This ring is the rotating middle of a hub-motor wheel. It carries the tyre outside and the motor's magnets inside, and joins two end covers. Heights run along the axle from the tyre's middle, positive outward.

- Magnet ring: 147.9 mm outside, from −15.5 to +20.5, bonded in. It goes in from the outer side and must stop at −15.5.
- Covers: 176 mm across, seated at −24 and +24. The outer one has a spigot of 147.94 mm, the inner one 144.94, each 2 mm long. Each takes six M5 screws on a 158 mm circle.
- Tyre: solid rubber, 164 mm bore when free, with a foot 49 mm wide that the covers squeeze. It must grip by stretch.

The wheel carries 300 N, three times that in jolts, and 25 N·m peak. It works in rain and road salt. We need 480 a year.

Every working surface is round and must run true, so the ring is turned, from 6061-T6 tube to save boring out a solid disc. Tyre and covers enclose it, the covers are set in sealant and their screws in a threadlocker that also seals, so it needs no coating against the salt.

The bore is 148 mm from the outer face down to −15.5. There it steps in to 145 mm, and this 1.5 mm shoulder stops the magnets. The same two bores take the covers' spigots with 0.06 mm of play, so both covers are centred from the ring.

The width is 48 mm, which squeezes the tyre's foot by 1 mm. I make the outside 168 mm: the tyre stretches by 4 mm, or 2.4%, and the wall over the magnets is 10 mm. The screw circle runs through the middle of that wall and leaves at least 2.5 mm on each side of an M5 thread. The threads are 12 mm deep from both faces, more than twice their diameter, because aluminium threads are weaker than the screws.

The model, in CadQuery:

```python
"""Rim."""

import math
import cadquery as cq

PITCH = {3: 0.5, 4: 0.7, 5: 0.8, 6: 1, 8: 1.25}  # ISO 261 coarse
CORE = {3: 2.5, 4: 3.3, 5: 4.2, 6: 5, 8: 6.8}
LEAD_IN = 0.5
HUB_PCD = 158
RIM_D = 168
RIM_BORE = 148
RIM_SHOULDER = 145
RIM_W = 48
STACK = (-15.5, 20.5)


def circle_of(d, count, start=0):
    return [(d / 2 * math.cos(a), d / 2 * math.sin(a)) for a in (math.radians(start + 360 * k / count) for k in range(count))]


def tapped(face, points, d, depth):
    """A blind thread, with its core hole two pitches deeper."""
    return (
        face.pushPoints(points).hole(d, depth)
        .pushPoints(points).hole(CORE[d], depth + 2 * PITCH[d])
    )


HUB_SCREWS = circle_of(HUB_PCD, 6)


def make_rim():
    rim = (
        cq.Workplane("XY", origin=(0, 0, -RIM_W / 2))
        .circle(RIM_D / 2)
        .circle(RIM_SHOULDER / 2)
        .extrude(RIM_W)
        .faces(">Z")
        .workplane(origin=(0, 0, RIM_W / 2))
        .hole(RIM_BORE, RIM_W / 2 - STACK[0])
        .faces("<Z or >Z")
        .edges()
        .chamfer(LEAD_IN)
    )
    for side in ("<Z", ">Z"):
        rim = tapped(rim.faces(side).workplane(origin=(0, 0, 0)), HUB_SCREWS, 5, 12)
    return rim


result = make_rim()
```
